Between motor and output of a robot's roll drive runs a counter shaft. Design the large gear that brings the motor's torque on to it. Positions count from a shoulder on the shaft, toward the nearer bearing.

1. Shaft seat: 28.04 mm across, 23.5 mm long from the shoulder, with a key 8x7x18 standing 3 mm proud.
2. Driving pinion: module 1.5, 12 teeth, 20 degrees, profile shift +0.4. Its teeth run from 1 mm behind the shoulder to 23 mm, and its axis is 86.33 mm away.
3. The bearing's inner ring begins at 25 mm.
4. A hub of 142 mm diameter turns beside the part, 151.37 mm from the shaft's axis. Another gear runs 2 mm behind the shoulder.
5. Peak torque: 270 Nm, reversing.
6. Oil bath. A flank play of 0.12 mm is allowed. 1,000 a year.

To suit the pinion, the wheel has 103 teeth with a shift of -0.4. Its tip circle is 156.3 mm, which passes the neighbouring hub with 2.2 mm to spare. It is 21 mm wide, so the pinion covers it on both sides and the bearing stays 4 mm clear.

Reversing torque would soon hammer a loose key. The bore is therefore ground to 28 mm and pressed on the 28.04 mm seat. That gives about 145 MPa of pressure, and with friction of 0.12, for steel pressed on dry, the grip holds some 380 Nm after the keyway's share is taken off, against 270 needed. Oil on the seat would bring friction down to 0.08 and the grip to about 250 Nm, too little, so bore and seat must be degreased before pressing. The key is there as a second safeguard. Chamfers of 0.8 mm at both ends of the bore help the wheel on.

The body is a plain disc without web or hub, simple to turn, broach and hob. It is 16MnCr5, case hardened for the small teeth. The allowed play lets the flanks stay as hobbed and hardened.

The model, in build123d:

```python
"""Counter wheel. The bearing's inner ring begins at z = 0 and the shaft's shoulder is at z = 25, so z runs against the brief's positions."""

import math
from collections import namedtuple
from build123d import *

LEAD_IN = 0.8
Motor = namedtuple("Motor", "side length flange pilot circle screw shaft shaft_length key room")  # room: the depth of its connection box
MEDIUM_MOTOR = Motor(130, 274, 12, 110, 150, 8, 26, 42, 0, 44)
Gear = namedtuple("Gear", "module teeth shift width pressure", defaults=(20,))
PINION_4, WHEEL_4 = Gear(1.5, 12, 0.4, 24), Gear(1.5, 103, -0.4, 21)
COUNTER_4, MAIN_4 = Gear(3, 12, 0.4, 44), Gear(3, 89, -0.4, 40)
PINION_5, IDLER_5, WHEEL_5 = Gear(3, 22, 0, 30, 25), Gear(3, 41, 0, 30, 25), Gear(3, 63, 0, 30, 25)
BACKLASH = 0.02  # of the module, off each gear's teeth


def level(z, x=0, y=0, way=1):
    return Plane((x, y, z), x_dir=(1, 0, 0), z_dir=(0, 0, way))


def polar(radius, angle, centre=(0, 0)):
    return (centre[0] + radius * math.cos(math.radians(angle)), centre[1] + radius * math.sin(math.radians(angle)))


def tip_radius(gear):
    return gear.module * (gear.teeth / 2 + 1 + gear.shift)


def outline(points):
    """A closed outline through (u, v) corners; a third number rounds that corner."""
    with BuildSketch() as sketch:
        Polygon(*[p[:2] for p in points], align=None)
        for u, v, radius in (p for p in points if len(p) == 3):
            fillet(sketch.vertices().sort_by_distance((u, v, 0))[0], radius)
    return sketch.sketch


def oblong(width, height, radius=0, at=(0, 0)):
    with BuildSketch() as sketch:
        with Locations(at):
            RectangleRounded(width, height, radius) if radius else Rectangle(width, height)
    return sketch.sketch


def toothed(gear):
    """An involute spur gear with a tooth on +x."""
    m, z, pressure = gear.module, gear.teeth, math.radians(gear.pressure)
    base, root, tip = m * z / 2 * math.cos(pressure), tip_radius(gear) - 2.25 * m, tip_radius(gear) + 0.05
    thickness = (math.pi / 2 + 2 * gear.shift * math.tan(pressure) - BACKLASH) / z + math.tan(pressure) - pressure

    def half(radius):
        angle = math.acos(min(base / radius, 1))
        return math.degrees(thickness - math.tan(angle) + angle)
    start = max(base, root)
    radii = [start + (tip - start) * f for f in (0, 0.15, 0.4, 0.7, 1)]
    edges = []
    for mid in (360 * k / z for k in range(z)):
        rise, fall = ([Vector(polar(r, mid + side * half(r))) for r in radii] for side in (-1, 1))
        gap = [Vector(polar(root, mid + a)) for a in (half(start), 180 / z, 360 / z - half(start))]
        edges += [Edge.make_spline(rise), Edge.make_three_point_arc(rise[-1], polar(tip, mid), fall[-1]), Edge.make_spline(fall[::-1]), Edge.make_three_point_arc(*gap)]
        if start > root:
            edges += [Edge.make_line(polar(root, mid - half(start)), rise[0]), Edge.make_line(fall[0], gap[0])]
    return Face(Wire(edges))


def pad(sketch, plane, height, mode=Mode.ADD, taper=0):
    extrude(plane * sketch, abs(height), dir=plane.z_dir * math.copysign(1, height), taper=taper, mode=mode)


def turned(profile, plane=Plane.XY, mode=Mode.ADD):
    """A profile of (radius, height) corners, revolved about the plane's normal."""
    revolve(plane.location * (Plane.XZ * outline(profile)), Axis(plane.origin, plane.z_dir), mode=mode)


def keyway(width, reach, start, length):
    pad(oblong(reach, width, 0, (reach / 2, 0)), level(start), length, Mode.SUBTRACT)


def cut_teeth(gear):
    with BuildSketch() as gaps:
        Circle(tip_radius(gear) + 2)
        add(toothed(gear), mode=Mode.SUBTRACT)
    pad(gaps.sketch, level(TEETH_START[gear]), gear.width, Mode.SUBTRACT)


def rim(gear):
    return [(tip_radius(gear), TEETH_START[gear]), (tip_radius(gear), TEETH_START[gear] + gear.width)]


def bore(diameter, start, end):
    r = diameter / 2
    return [(r + LEAD_IN, end), (r, end - LEAD_IN), (r, start + LEAD_IN), (r + LEAD_IN, start)]


TEETH_START = {PINION_4: MEDIUM_MOTOR.shaft_length, WHEEL_4: 4, COUNTER_4: 25, MAIN_4: 40, PINION_5: 0, IDLER_5: 0, WHEEL_5: 39}
COUNTER_WHEEL = [*rim(WHEEL_4), *bore(28, TEETH_START[WHEEL_4], TEETH_START[COUNTER_4])]
COUNTER_KEY = (8, 7, 18)
COUNTER_KEYWAY = (COUNTER_KEY[0], 17.3, TEETH_START[WHEEL_4], WHEEL_4.width)

with BuildPart() as wheel:
    turned(COUNTER_WHEEL)
    keyway(*COUNTER_KEYWAY)
    cut_teeth(WHEEL_4)

result = wheel.part
```
